On a field robot, this part carries one wheel's motor and gearbox below a frame rail. The datum is the wheel axis, 135 mm above the ground; x is forward, y up, and angles run from forward toward up.

- Its top edge meets the rail's underside at y = 73. A steel foot, 155.2 mm long, 6 mm thick and centred on x = 21.6, is welded to its inboard face, flush with that edge.
- The motor, on the inboard side, has its axis at x = 43.2. Its 36 mm pilot stands 13 mm proud and must enter the gearbox by at least 7 mm.
- Motor screws: three M5 on a 42 mm radius about its axis, at -68°, 0° and 68°. Two screw heads with 10 mm washers stand out at ±90° on that radius.
- Gearbox screws, outboard: four M5 on a 48 mm radius about the datum, at 85°, 150°, 210° and 275°.
- Wheel load: 360 N upward, 80 mm outboard of the gearbox's back, and 216 N sideways at the ground.
- Stay 70 mm above the ground.
- 40 a year, serving both sides of the robot.

Motor and gearbox sit back to back, so a flat plate between them is enough. The pilot allows 6 mm at most. I use 5 mm S355, which leaves 8 mm of pilot in the gearbox and welds readily to the foot.

The outline is a slot shape of 56 mm radius about both axes, carried straight up to the rail at the foot's full 155.2 mm width. Its lowest edge is 79 mm above the ground.

The weakest section is at axle height, where the pilot hole and one screw hole leave 112 mm. There the load gives 360 x 0.0825 + 216 x 0.135 = 59 N m, and 59,000/(112 x 5²/6) = 126 MPa. At the foot it is 115 MPa.

All holes are laser-cut and go straight through, so one plate serves both sides. The pilot hole is 37.5 mm, because the pilot locates in the gearbox and not here. Two 11.5 mm holes clear the screw heads.

The part in build123d (millimetres):

```python
"""Motor plate."""

import math
from build123d import *

RAIL_Z = 208  # underside of the lower rails
M5_CLEAR = 5.5
TYRE_D = 270
AXLE_Z = TYRE_D / 2
MODULE = 0.8
PINION_TEETH = 10
GEAR_TEETH = 98
CENTRES = MODULE * (PINION_TEETH + GEAR_TEETH) / 2
MOUNT_T, MOUNT_R, MOUNT_TOP = 5, 56, RAIL_Z - AXLE_Z
FOOT_L = CENTRES + 2 * MOUNT_R
TIE_R = 42
TIE_ROOM = 11.5
PILOT_HOLE = 37.5
BOLT_R, BOLT_ANGLES = 48, (85, 150, 210, 275)
PLATE_BOLTS = [(BOLT_R * math.cos(math.radians(a)), BOLT_R * math.sin(math.radians(a))) for a in BOLT_ANGLES]
SHIELD_BOLTS = [(TIE_R * math.cos(math.radians(a)), TIE_R * math.sin(math.radians(a))) for a in (-68, 0, 68)]  # from the motor's axis

with BuildPart() as plate:
    with BuildSketch():
        with Locations((CENTRES / 2, 0)):
            SlotCenterToCenter(CENTRES, 2 * MOUNT_R)
            Rectangle(FOOT_L, MOUNT_TOP, align=(Align.CENTER, Align.MIN))
        with Locations((CENTRES, 0)):
            Circle(PILOT_HOLE / 2, mode=Mode.SUBTRACT)
            with Locations(*SHIELD_BOLTS):
                Circle(M5_CLEAR / 2, mode=Mode.SUBTRACT)
            with Locations((0, TIE_R), (0, -TIE_R)):
                Circle(TIE_ROOM / 2, mode=Mode.SUBTRACT)  # room for the tie screws' heads
        with Locations(*PLATE_BOLTS):
            Circle(M5_CLEAR / 2, mode=Mode.SUBTRACT)
    extrude(amount=MOUNT_T)

result = plate.part
```
